This plate closes the underside of a gripper's air cylinder and sits on the robot's adapter. Sizes in mm from the centre of its underside; the cylinder block, 56 x 40, rests on it at z 9.
- Seal a 40 x 23 oval bore at 7 bar.
- The piston lands with 510 N on its 11 mm boss, at z 7.5.
- Air comes down at ±17.5/-13.6. The left passage must also reach the cylinder; both need M3 ports in the underside.
- M3 screws go up into the block at ±12.5/±16, heads inside the plate.
- M5 mounting screws pass at ±23.5/±15.
- 3 mm dowels: from the block at 23.5/7 and -23.5/-9, from the adapter at 23.5/-7 and -23.5/7.
- Cables of 4 mm switches leave downward at ±5/±17.5.
- A later version needs two springs at ±11.1/0, in 8 mm seats with their floor at z 2.
- Yearly need: 800.

Pressure on this plate is about 670 N over the sealed area, or 167 N a screw, so 6061-T6 is strong enough. It is milled from flat bar and anodised.

An oval groove, 1.5 wide and 0.95 deep, runs round the bore for a 1.2 mm O-ring, and each air passage has a small ring seat of its own. A well 12 across and 1.5 deep catches the piston's boss and sets the lower stop.

To bring the left passage to the cylinder, I drill across from the back at z 5.7 until it meets the passage, then drill down into it from inside the bore's outline. An M4 plug closes the outer end. This avoids any angled hole. The drilling passes 0.75 from a spring seat, and the seats leave 2 of floor.

Notches 3.5 high take the M3 heads. A recess 15 wide and 4.7 deep in each long side lets the switch cables out.

CAD program (FreeCAD, mm):

```python
"""Base cap."""

import math

import FreeCAD as App
import Part
from FreeCAD import Vector

WIDTH = 40
BASE_LENGTH = 56
CAP_H = 9
PITCH = {3: 0.5, 4: 0.7}
CLEARANCE = {3: 3.4, 5: 5.5}
POINT_ANGLE, LEAD_IN, THREAD_LEAD = 140, 0.3, 0.1
REAM_STOCK, REAM_OVERRUN = 0.2, 1
TAP_LEAD, TAP_ROOM = 2.5, 1.5  # pitches: every thread's depth is full thread; the tap's lead and room for its chips lie beyond
BORE_L, BORE_W = 40, 23  # 806 mm2, as a round bore of 32
WELL_D, WELL_H = 12, 1.5
SPRING_X, SPRING_SEAT_D = 11.1, 8  # the housing also serves the spring-assisted versions
OPENING_SEAT_H = 7
CAP_GLAND_OFFSET = 1.35
CAP_GLAND_W = 1.5
CAP_GLAND_H = 0.95
SMALL_GLAND_H = 0.8
FEED_RING_D = 4
FEED_X, FEED_Y, FEED_D = 17.5, -13.6, 2
CROSS_FEED_Z, CROSS_PLUG_THREAD = 5.7, 4.5  # leads the opening air under the piston, M4 plug
MANIFOLD_THREAD = 4  # M3 ports in the base
MOUNT_X = 23.5
MOUNT_Y = 15
DOWEL_D = 3
DOWEL_SOCKET_D, DOWEL_SOCKET = 3.02, 4.5  # the cap slips over the block's dowels
BASE_DOWEL_Y = 7
DOWEL_OFFSET = 2  # the block's left dowel stands aside, so that the cap goes on one way only
CAP_SCREW_X, CAP_SCREW_Y, NOTCH_W, NOTCH_H = 12.5, 16, 6, 3.5
RECESS_W, RECESS_DEPTH, RECESS_R = 15, 4.7, 3
SIDES = (1, -1)
MOUNTS = [(i * MOUNT_X, j * MOUNT_Y) for i in SIDES for j in SIDES]
CAP_SCREWS = [(i * CAP_SCREW_X, j * CAP_SCREW_Y) for i in SIDES for j in SIDES]
BASE_DOWELS = [(i * MOUNT_X, -i * BASE_DOWEL_Y) for i in SIDES]
CAP_DOWELS = [(MOUNT_X, BASE_DOWEL_Y), (-MOUNT_X, -BASE_DOWEL_Y - DOWEL_OFFSET)]
FEEDS = [(i * FEED_X, FEED_Y) for i in SIDES]
SPRING_SEATS = [(i * SPRING_X, 0) for i in SIDES]
UP = Vector(0, 0, 1)
DOWN = Vector(0, 0, -1)
BACK = Vector(0, 1, 0)


def at(places, z):
    """Places on a level face."""
    return [Vector(x, y, z) for x, y in places]


def hole(part, places, d, depth, lead=0, point=False, out=UP):
    """A hole into the face at each place, with a 45 degree lead-in and the drill's point."""
    inward = out * -1
    for place in places:
        part = part.cut(Part.makeCylinder(d / 2, depth, place, inward))
        if lead:
            part = part.cut(Part.makeCone(d / 2 + lead, d / 2, lead, place, inward))
        if point:
            point_h = d / 2 / math.tan(math.radians(POINT_ANGLE / 2))
            part = part.cut(Part.makeCone(d / 2, 0, point_h, place + inward * depth, inward))
    return part


def tap_depth(m, full):
    """How deep the tap's tip goes, for that depth of full thread."""
    return full + TAP_LEAD * PITCH[m]


def drill_depth(m, full):
    return tap_depth(m, full) + TAP_ROOM * PITCH[m]


def tapped(part, places, m, full, drilled=None, out=UP):
    """A thread into the face at each place, and its tap drill's hole beyond it."""
    part = hole(part, places, m, tap_depth(m, full), THREAD_LEAD, out=out)
    return hole(part, places, m - PITCH[m], drilled or drill_depth(m, full), point=True, out=out)


def reamed(part, places, d, depth):
    """A blind reamed hole into the face at each place, and its pilot hole beyond it."""
    part = hole(part, places, d, depth, LEAD_IN)
    return hole(part, places, round(d - REAM_STOCK, 1), depth + REAM_OVERRUN, point=True)


def slot(start, end, width, height):
    """A round-ended slot between two centres, raised by height."""
    along = end - start
    along.normalize()
    tip = along * (width / 2)
    side = Vector(-tip.y, tip.x, 0)
    outline = Part.Wire([
        Part.LineSegment(start - side, end - side).toShape(),
        Part.Arc(end - side, end + tip, end + side).toShape(),
        Part.LineSegment(end + side, start + side).toShape(),
        Part.Arc(start + side, start - tip, start - side).toShape(),
    ])
    return Part.Face(outline).extrude(UP * height)


def oval(offset, z, height):
    """The cylinder's outline, moved outward by offset and raised by height."""
    x = (BORE_L - BORE_W) / 2
    return slot(Vector(-x, 0, z), Vector(x, 0, z), BORE_W + 2 * offset, height)


cap = Part.makeBox(BASE_LENGTH, WIDTH, CAP_H, Vector(-BASE_LENGTH / 2, -WIDTH / 2, 0))
for i in SIDES:
    recess = Part.makeBox(RECESS_W, 2 * RECESS_DEPTH, CAP_H,
                          Vector(-RECESS_W / 2, i * WIDTH / 2 - RECESS_DEPTH, 0))
    upright = [e for e in recess.Edges if e.BoundBox.ZLength > CAP_H / 2]
    cap = cap.cut(recess.makeFillet(RECESS_R, upright))

# seal gland, the piston's well and the spring seats
gland_z = CAP_H - CAP_GLAND_H
gland = oval(CAP_GLAND_OFFSET + CAP_GLAND_W / 2, gland_z, CAP_GLAND_H).cut(
    oval(CAP_GLAND_OFFSET - CAP_GLAND_W / 2, gland_z, CAP_GLAND_H))
cap = cap.cut(gland)
cap = hole(cap, at([(0, 0)], CAP_H), WELL_D, WELL_H, LEAD_IN)
cap = hole(cap, at(SPRING_SEATS, CAP_H), SPRING_SEAT_D, OPENING_SEAT_H, LEAD_IN)

# feeds with their rings' seats and manifold ports
cap = hole(cap, at(FEEDS, CAP_H), FEED_RING_D, SMALL_GLAND_H)
cap = hole(cap, at(FEEDS, CAP_H), FEED_D, CAP_H)
cap = tapped(cap, at(FEEDS, 0), 3, MANIFOLD_THREAD, out=DOWN)

# cross drilling from the opening feed to the cylinder
cap = tapped(cap, [Vector(-FEED_X, WIDTH / 2, CROSS_FEED_Z)], 4, CROSS_PLUG_THREAD,
             WIDTH / 2 - FEED_Y, out=BACK)
cap = hole(cap, at([(-FEED_X, 0)], CAP_H), FEED_D, CAP_H - CROSS_FEED_Z)

# screw notches, mounting and dowel holes
for x, y in CAP_SCREWS:
    edge_y = WIDTH / 2 if y > 0 else -WIDTH / 2
    cap = cap.cut(slot(Vector(x, y, 0), Vector(x, edge_y, 0), NOTCH_W, NOTCH_H))
cap = hole(cap, at(CAP_SCREWS, CAP_H), CLEARANCE[3], CAP_H)
cap = hole(cap, at(MOUNTS, CAP_H), CLEARANCE[5], CAP_H)
cap = reamed(cap, at(CAP_DOWELS, CAP_H), DOWEL_SOCKET_D, DOWEL_SOCKET)
cap = hole(cap, at(BASE_DOWELS, CAP_H), DOWEL_D, CAP_H, LEAD_IN)
for place in at(BASE_DOWELS, 0):
    cap = cap.cut(Part.makeCone(DOWEL_D / 2 + LEAD_IN, DOWEL_D / 2, LEAD_IN, place, UP))

result = cap.removeSplitter()
Part.show(result)
```
